Design the link between a guided cylinder's yoke and the square tube that it moves 200 mm at 200 mm/s, for 20 modules a year in a dry workshop. From the yoke's centre, its 72 x 29 mm face has M4 threads 30 mm to each side and 9.5 mm up and down, with 4 mm dowels 12.5 mm to each side that stand 5 mm out; the tube's closed end has M4 threads on a 50 mm square centred 67.5 mm up, and its plane lies 3 mm further toward the tube than the yoke's face. The tube pushes or pulls with 90 N along its own axis, and it weighs 0.6 kg with its end, centred 80 mm out, and holds 1 kg, centred up to 180 mm out.

The two faces lie 3 mm apart, so one plate with a step joins them: 8 mm thick behind the tube and 5 mm behind the yoke. It is milled from 6061-T6, 72 mm wide like the yoke and 117 mm high, which leaves 10 mm above the top screws' centres. The step and all holes are cut from one side, and only the countersinks from the other.

The thin foot is the weak section. At the yoke's upper screws the push gives 90 N × 58 mm = 5.2 N·m, and the laden tube's weight can add 6 N × 80 mm + 10 N × 180 mm = 2.3 N·m. Less two 9.2 mm screw heads, the section is 53.6 × 5² / 6 = 223 mm³, so the stress is 34 MPa, far below yield.

All eight screws are countersunk, which keeps the outer face flat. One dowel enters a round hole and the other a slot. The step clears the yoke's top edge by 0.5 mm, so only the dowels set the height.

The part in CadQuery (millimetres):

```python
"""Carrier."""

import cadquery as cq

CLEARANCE = {2: 2.2, 3: 3.4, 4: 4.5, 5: 5.5, 6: 6.6, 8: 9}  # ISO 273
COUNTERSINK = {2: 4.6, 4: 9.2, 8: 18}  # for ISO 10642
DOWEL_FREE = 4.02
DOWEL_SLOT_W, DOWEL_SLOT_L = 4.04, 5.5  # the second dowel of a pair only clocks
PLATE_H = 137
SHELF_T = 10
SHELF_TOP = PLATE_H + SHELF_T
RISER_T = 5
BODY_H = 33
AXIS_Z = SHELF_TOP + RISER_T + BODY_H / 2
YOKE_W, YOKE_H, YOKE_T, YOKE_BACK = 72, 29, 12, -200
YOKE_X = YOKE_BACK - YOKE_T
YOKE_SCREWS = [(i * 30, k * 9.5) for i in (-1, 1) for k in (-1, 1)]
YOKE_DOWELS = [(-12.5, 0), (12.5, 0)]
TUBE_X = -209
TUBE_Z = 236  # the tube's axis: a position switch's lead lies on top of the cylinder, and the laden tube still clears it by 3
END_PLATE_SCREWS = [(i * 25, k * 25) for i in (-1, 1) for k in (-1, 1)]
CARRIER_T, CARRIER_H = 8, 117
CARRIER_X = TUBE_X - CARRIER_T
FOOT_T = YOKE_X - CARRIER_X
FOOT_PLAY = 0.5  # between the carrier's step and the yoke

step = (
    cq.Workplane("XY")
    .box(CARRIER_T, 2 * YOKE_W, YOKE_H + 2 * FOOT_PLAY, centered=(False, True, True))
    .translate((FOOT_T, 0, 0))
)

carrier = (
    cq.Workplane("XY")
    .box(CARRIER_T, YOKE_W, CARRIER_H, centered=(False, True, False))
    .translate((0, 0, -YOKE_H / 2))
    .cut(step)
    .copyWorkplane(cq.Workplane("ZY"))  # local x is z, local y is y
    .pushPoints(
        [(z, y) for y, z in YOKE_SCREWS]
        + [(TUBE_Z - AXIS_Z + z, y) for y, z in END_PLATE_SCREWS]
    )
    .cskHole(CLEARANCE[4], COUNTERSINK[4], 90)
    .pushPoints([(z, y) for y, z in YOKE_DOWELS[:1]])
    .hole(DOWEL_FREE)
    .pushPoints([(z, y) for y, z in YOKE_DOWELS[1:]])
    .slot2D(DOWEL_SLOT_L, DOWEL_SLOT_W, 90)
    .cutBlind(-CARRIER_T)
)

result = carrier
```
